- Job: brace the projecting edge of a generator skid's runner beside a forklift opening.
- Datum: the runner's outer edge, at its upper face.
- Runner: flat, 10 mm thick, reaching 80 mm inward from the datum.
- Tank wall: vertical, its outer face 70 mm inward, standing on the runner.
- Fork opening in that wall: 190 mm wide and 70 mm high above the runner. The brace stands beside it, and the middle 182 mm must stay clear for the tines.
- Load: half the fuelled set, 18.5 kN, resting on the projecting edge and shared by four braces. Take 4.6 kN upward, spread along the foot.
- Outdoors, wet and muddy.
- 2,400 a year, eight to a set.

The runner's edge projects 70 mm from the wall and wants to bend upward, so the brace is a web standing across it. The bending moment grows toward the wall, and so does the height: 6 mm at the outer edge, rising at 45° to 70 mm.

At the wall, 4.6 kN acting 35 mm out gives 162 N m. On a section 4 mm thick and 70 mm high that is 50 MPa, which mild steel S235 carries easily. Nearer the edge the stress is lower.

The foot is the full 70 mm long, so it can be welded to the runner along its whole length, and the upright edge to the wall. The 6 mm blunt end leaves no sharp point at the outer edge. The piece is a flat laser cutting with no bends, and it is powder coated with the skid after welding.

The part in build123d (millimetres):

```python
"""Fork gusset."""

import math
from build123d import *

PLATE = 4
RECESS = 70  # the tank's wall stands this far in from the runner's outer edge
FORK_H = 70
FORK_GUSSET_TIP = 6
X, Y, Z = Vector(1, 0, 0), Vector(0, 1, 0), Vector(0, 0, 1)
AXES = {"X": (Plane.YZ, X), "Y": (Plane.XZ, Y), "Z": (Plane.XY, Z)}


def rounded_line(points, radii, closed):
    """A wire through the points, with each corner rounded by its radius."""
    corners = []
    for k, (p, r) in enumerate(zip(points, radii)):
        if not r:
            corners.append((p,))
            continue
        a, b = (points[k - 1] - p).normalized(), (points[(k + 1) % len(points)] - p).normalized()
        half = math.acos(a.dot(b)) / 2
        run = r / math.tan(half)
        corners.append((p + a * run, p + (a + b).normalized() * (r / math.sin(half) - r), p + b * run))
    edges = []
    for k, corner in enumerate(corners):
        if (k or closed) and (corners[k - 1][-1] - corner[0]).length > 1e-6:
            edges.append(Edge.make_line(corners[k - 1][-1], corner[0]))
        if len(corner) == 3:
            edges.append(Edge.make_three_point_arc(*corner))
    return Wire(edges)


def outline(*corners):
    """A closed sketch through corners (u, v) or (u, v, radius)."""
    if sum(a[0] * b[1] - a[1] * b[0] for a, b in zip(corners, corners[1:] + corners[:1])) < 0:
        corners = corners[::-1]
    return Face(rounded_line([Vector(*c[:2]) for c in corners], [c[2] if len(c) > 2 else 0 for c in corners], True))


def pad(axis, start, end, *sketches, mode=Mode.ADD):
    """Extrudes sketches along an axis, from start to end."""
    plane, way = AXES[axis]
    seat = Location(way * min(start, end)) * plane.location
    extrude([seat * s for s in sketches], amount=abs(end - start), dir=way, mode=mode)


with BuildPart() as part:
    pad("X", -PLATE / 2, PLATE / 2, outline((0, 0), (RECESS, 0), (RECESS, FORK_H), (RECESS - FORK_GUSSET_TIP, FORK_H), (0, FORK_GUSSET_TIP)))

result = part.part
```
